- Carries a small air cylinder beside a row of cosmetic cases; the cylinder pushes them against rests.
- Datum: axis of the middle case, at the top of the nest plate. The push is toward +x.
- Cases: 31 mm diameter, at y = 0, ±55 and ±110.
- Nest plate: 15 mm thick, left edge at x = -17; M5 threads at x = -8, y = ±27.5.
- Cylinder: 62 wide, 25 high, 90 long, front face at x = -50. M4 screws pass down through it at (-81, 0), (-101, ±26.5) and (-120, 0), and reach 9.5 mm below it.
- Its push face is 28 mm high, centred 4 mm above the cylinder's axis. It must cover the rests' line at z = 20.
- Push: 126 N in use, 377 N if the pressure regulator fails.
- 40 a year.

The cylinder sits left of the nest plate, so the shelf is a flat overhanging plate, milled from 6061-T6. The M4 screws need 9.5 mm of thread, which makes it 10 mm thick. The push face then covers z = 12.5 to 40.5, with the rests' line inside it.

It must reach in among the cases to find the nest plate's threads. At 72 mm wide it passes between the second and fourth cases with 3.5 mm on each side. A 33 mm round notch in its end clears the middle one by 1 mm.

The push reacts 22.5 mm above the nest plate. If the regulator fails, that is 377 x 0.0225 = 8.5 N m, tipping over the plate's edge. The two M5 screws are 9 mm from that edge, so each takes about 470 N, which is little for an M5. Their heads are sunk, so that the push bar can pass over them.

The model, in CadQuery:

```python
"""Pusher shelf."""

import cadquery as cq

THREAD = {5: (0.8, 4.2, 5.5, 10, 5.5)}
CASE_D = 31
TWIN_HOLES = [(0, 31), (-26.5, 51), (26.5, 51), (0, 70)]  # across, and back from its front face
NEST_PITCH = 55
SHELF_X, SHELF_W, SHELF_T = (-136, -1), 72, 10
SHELF_SCREWS = [(-8, -NEST_PITCH / 2), (-8, NEST_PITCH / 2)]
PUSHER_X = -50

result = (
    cq.Workplane("XY", origin=(SHELF_X[0], 0, 0))
    .box(SHELF_X[1] - SHELF_X[0], SHELF_W, SHELF_T, centered=(False, True, False))
    .faces(">Z")
    .workplane(origin=(0, 0, SHELF_T))
    .pushPoints([(0, 0)])
    .hole(CASE_D + 2)
    .pushPoints(SHELF_SCREWS)
    .cboreHole(*THREAD[5][2:])
    .pushPoints([(PUSHER_X - back, y) for y, back in TWIN_HOLES])
    .hole(4)
)
```
